Between the two jaws of a gripper lies an opening over its moving wedge. A cover must keep chips and fingers out of it. Heights count from the body's top face, mm.

- The jaws' inner ends slide beneath the cover, with their tops at −1.7.
- The wedge rises to −1.8.
- Gripper fingers may pass over the cover, with their undersides at +1.0.
- With the jaws closed, their full-height parts start 14.45 from the centre, on both sides.
- The jaw channel is 25.7 wide over its grooves. Beside it the body offers four M3 threads at 9.5 along the jaw travel and 13.5 across it, in the floor of a pocket that is milled into its top face to suit the cover.
- Oil mist and metal chips are usual; there is no working load.

1,000 are needed a year.

Only 2.7 mm separates the jaws below from the fingers above, so the cover is a flat plate, 2.28 mm thick. It lies from −1.48 to +0.8, which leaves about 0.2 mm on each side.

Stainless 304 needs no coating against oil and damp, and laser cutting needs no tool at 1,000 a year. The sheet is stocked at 2 and 2.5 mm, so the plate is cut from 2.5 mm and ground to 2.28 mm before it is countersunk. The plate is 28 mm long, which keeps it 0.45 mm from the closed jaws. At 36 mm wide it reaches past the channel to the screws on both sides.

Screw heads must not catch the fingers. The four 3.4 mm holes are therefore countersunk to 6.72 mm. That takes 1.66 mm of the thickness and leaves 0.6 mm of straight hole below. The corners have a 4 mm radius, so the body's pocket can be milled with a stout cutter.

The model, in build123d:

```python
"""Top plate. Z = 0 is its underside, 1.48 below the body's top face; X is the jaw travel."""

from build123d import *

PLATE_L = 28
PLATE_W = 36
PLATE_T = 2.28
PLATE_R = 4
PLATE_SCREW_X, PLATE_SCREW_Y, PLATE_HOLE, PLATE_SINK = 9.5, 13.5, 3.4, 6.72


def corners(x, y):
    return [(x, y), (-x, y), (-x, -y), (x, -y)]


PLATE_SCREWS = corners(PLATE_SCREW_X, PLATE_SCREW_Y)
DOWN = (Align.CENTER, Align.CENTER, Align.MAX)


def on_top(points, z):
    return [Pos(x, y, z) for x, y in points]


def bored(d, depth, lead=0.0):
    Cylinder(d / 2, depth, align=DOWN, mode=Mode.SUBTRACT)
    if lead:
        Cone(d / 2, d / 2 + lead, lead, align=DOWN, mode=Mode.SUBTRACT)


with BuildPart() as plate:
    with BuildSketch():
        RectangleRounded(PLATE_L, PLATE_W, PLATE_R)
    extrude(amount=PLATE_T)
    with Locations(*on_top(PLATE_SCREWS, PLATE_T)):
        bored(PLATE_HOLE, PLATE_T, (PLATE_SINK - PLATE_HOLE) / 2)

result = plate.part
```
